- Closes the back of a 230 V hand tool without earth, over switch, speed board and brushes, and lets in the motor's cooling air. Fingers must not reach live parts.
- Datum: motor axis; x runs back from the joint with the grip, y across, z up (mm).
- Grip: 63 x 67 outside; its spigot is 58 x 62 and 4.3 long.
- Screw boss on the housing: face at x 118.8, y 4.5, z -4.
- Cord sleeve: neck 14.2 across, at z -18. Its 17 flange bears forward of x 120.5.
- Speed wheel: 28 across, 5 wide, centre at x 107.5, z 13.5; a thumb turns it from behind.
- Two brush doors, above and below: 37.3 wide at the joint, 29.7 at their rear, ending at x 45.4.
- Switch screws reach 26.5 sideways at x 58.5. On the same side the sliding switch link, 14 high about z 0, reaches 27.3 back to x 91.
- Steel dust; 4,000 a year.

Live parts lie just inside and there is no earth, so the cover is flame-retardant glass-filled nylon with walls of about 2.1 mm, 1.8 in the sunk panels round the slots. It slides over the spigot and one screw at the rear holds it.

Air enters through 21 slots in each flank. They are 3.2 mm wide, which keeps fingers out, and together open 2 x 7 x 42 x 3.2 = 1880 mm². On one side the switch link lies about 1 mm behind the three middle rows and covers up to 31 x (3.2 + 2 x 2.7) = 270 mm² of that, so 1610 mm² is left for the air. The mould halves form the flanks, so the slots need no slides. Inside, the cover narrows by about 0.6 degrees toward the rear to release the core.

The end face leans by 9 degrees. An upright face at the same length on the motor axis would be flush with the speed wheel; the leaning one lets it stand 2.3 mm proud, through a slot 6.5 mm wide. Lower down, a thickened round seat gives the cord sleeve's flange a face square to the cord.

The door openings run out to the front edge, so the brushes can be reached with the cover in place.

The model, in build123d:

```python
"""Rear cover. The origin is on the motor axis, 163.5 in front of the joint with the grip: x here is the brief's x + 163.5."""

import math
from build123d import *

BARREL = (32, 34, 10, 12, 20.5)
COVER_X = 163.5
END_X = 285
END_LEAN = 9
SPINE_Y = 4.5
DIAL_W = 5
CORD_Z = -18
SLEEVE_SEAT_X = 284
COVER_SCREW_Z = -4
COVER_SEAT_X = 282.3
COVER_GATE_X = 215
COVER_WALL = 2.2
CUT = Mode.SUBTRACT
X, Y, Z = Vector(1, 0, 0), Vector(0, 1, 0), Vector(0, 0, 1)
SIDES = (-1, 1)
END_FACE = Plane(origin=(END_X, 0, 0), x_dir=Y, z_dir=X.rotate(Axis.Y, -END_LEAN))


def polar(radius, angle):
    return Vector(radius, 0).rotate(Axis.Z, angle)


def level(z):
    return Plane.XY.offset(z)


def side(y):
    """Sketch plane with x and z as its axes; it faces -y."""
    return Plane.XZ.offset(-y)


def across(x):
    return Plane.YZ.offset(x)


def contour(arcs, inset=0):
    """A face bounded counter-clockwise by arcs (x, y, radius; negative if hollow) or corners (x, y) and their tangents."""
    arcs = [(Vector(a[0], a[1]), a[2] - inset if len(a) > 2 else 0) for a in arcs]
    normals = []
    for (p, r), (q, s) in zip(arcs, arcs[1:] + arcs[:1]):
        normals.append(math.degrees(math.atan2((q - p).Y, (q - p).X) - math.acos((r - s) / (q - p).length)))
    edges = []
    for k, ((p, r), (q, s)) in enumerate(zip(arcs, arcs[1:] + arcs[:1])):
        before, after = normals[k - 1], normals[k]
        if r:
            turn = (after - before) % (360 if r > 0 else -360)
            edges.append(Edge.make_three_point_arc(*[p + polar(r, before + turn * t) for t in (0, 0.5, 1)]))
        edges.append(Edge.make_line(p + polar(r, after), q + polar(s, after)))
    return Face(Wire(edges))


def oblong(x0, x1, y0, y1, r=0):
    (x0, x1), (y0, y1) = sorted((x0, x1)), sorted((y0, y1))
    corners = [(x0 + r, y0 + r), (x1 - r, y0 + r), (x1 - r, y1 - r), (x0 + r, y1 - r)]
    return contour([(*c, r) if r else c for c in corners])


def prism(plane, face, height, draft=0, both=False):
    """The face extruded from the plane, narrowing by the draft angle."""
    solid = Solid.extrude(face, Z * abs(height))
    if draft:
        solid = solid.draft(solid.faces().sort_by(Axis.Z)[1:-1], Plane.XY, draft)
    if both:
        solid = solid.fuse(solid.mirror(Plane.XY))
    elif height < 0:
        solid = solid.mirror(Plane.XY)
    return plane * solid


def peg(at, way, d, length, draft=0):
    """A round boss or pin of diameter d at its root."""
    plane = Plane(origin=at, z_dir=way)
    if draft:
        return Solid.make_cone(d / 2, d / 2 - length * math.tan(math.radians(draft)), length, plane)
    return Solid.make_cylinder(d / 2, length, plane)


def section(shape, inset=0):
    """The body's cross-section: four round corners joined by crowned sides."""
    w, h, y, z, r = shape
    flank = (z * z / (w - y - r) + w - y + r) / 2
    top = (y * y / (h - z - r) + h - z + r) / 2
    a, b = math.degrees(math.asin(z / (flank - r))), math.degrees(math.acos(y / (top - r)))
    p, m, q = [Vector(y, z) + polar(r - inset, angle) for angle in (a, (a + b) / 2, b)]
    with BuildSketch() as sketch:
        with BuildLine():
            for s in SIDES:
                ThreePointArc((s * p.X, -p.Y), (s * (w - inset), 0), (s * p.X, p.Y))
                ThreePointArc((-q.X, s * q.Y), (0, s * (h - inset)), (q.X, s * q.Y))
                for t in SIDES:
                    ThreePointArc(*[(s * v.X, t * v.Y) for v in (p, m, q)])
        make_face()
    return sketch.face()


def shell(*rows):
    """A body along x through rows of (x or plane, section, inset)."""
    return Solid.make_loft([(x if isinstance(x, Plane) else across(x)) * section(shape, inset).outer_wire() for x, shape, inset in rows], ruled=True)


def cover_cone(front, back, end, bevel):
    """A taper between two insets, cut off by a leaning end face whose edge is bevelled."""
    with BuildPart() as cone:
        add(shell((COVER_X, BARREL, front), (END_X + 7, BARREL, back)))
        split(bisect_by=end, keep=Keep.BOTTOM)
        face = cone.faces().sort_by(Axis.X)[-1]
        chamfer(face.edges(), *bevel, reference=face)
    return cone.part


def cover_skin(inset=0):
    return cover_cone(0.8 + inset, 2.1 + inset, END_FACE, (4, 7))


def cover_room():
    return cover_cone(2.9, 4.3, END_FACE.offset(-COVER_WALL), (3, 5.4))


def door_plan(inset=0):
    return contour([(COVER_X - 8, 15.5, 4), (COVER_X - 8, -15.5, 4), (205, -11, 4), (205, 11, 4)], inset)


def cover_vents():
    """Seven rows of three slots that fan out toward the rear."""
    faces = []
    for row in range(-3, 4):
        for x0, x1 in ((221, 236.5), (239, 255), (257.5, 268 - row * 0.6)):
            z0, z1 = [row * (5.7 + (x - 221) / 80) for x in (x0, x1)]
            faces.append(contour([(x0, z0 - 1.6), (x1, z1 - 1.6), (x1, z1 + 1.6), (x0, z0 + 1.6)]))
    return [prism(side(40), face, 80) for face in faces]


def dial_window():
    return prism(across(END_X + 1), oblong(-DIAL_W / 2 - 0.8, DIAL_W / 2 + 0.8, 2, 29.3, 1), -14, 1)


def sleeve_hole():
    return peg((SLEEVE_SEAT_X, 0, CORD_Z), X, 14.5, 6, 1)


with BuildPart() as cover:
    add(cover_skin())
    add(cover_skin(-0.4) & prism(level(-40), contour([(COVER_X, 27.5), (COVER_X, -27.5), (216, 0, 22)]), 80))
    panel = prism(side(40), contour([(195, 13, 3), (198, -13, 3), (270, -19, 3), (270, 19, 3)]), 80)
    ribs = [prism(side(40), oblong(206, 221, s * 8.1, s * 8.9), 80) for s in SIDES]
    add(panel - cover_skin(0.35) - ribs, mode=CUT)
    add([cover_room(), prism(level(-40), door_plan(), 80), dial_window()], mode=CUT)
    add(cover_vents(), mode=CUT)
    add(peg((END_X - 0.5, SPINE_Y, COVER_SCREW_Z), -X, 8, END_X - 0.5 - COVER_SEAT_X, 2))  # screw seat
    add([peg((END_X, SPINE_Y, COVER_SCREW_Z), way, d, 3) for way, d in ((X, 6.5), (-X, 3.4))], mode=CUT)
    add(peg((SLEEVE_SEAT_X, 0, CORD_Z), X, 17.5, 6, -3) & cover_skin())  # seat for the cord sleeve
    add(sleeve_hole(), mode=CUT)
    add(peg((COVER_GATE_X, 0, -32.3), -Z, 6, 1, 15))  # gate pad

result = cover.part
```
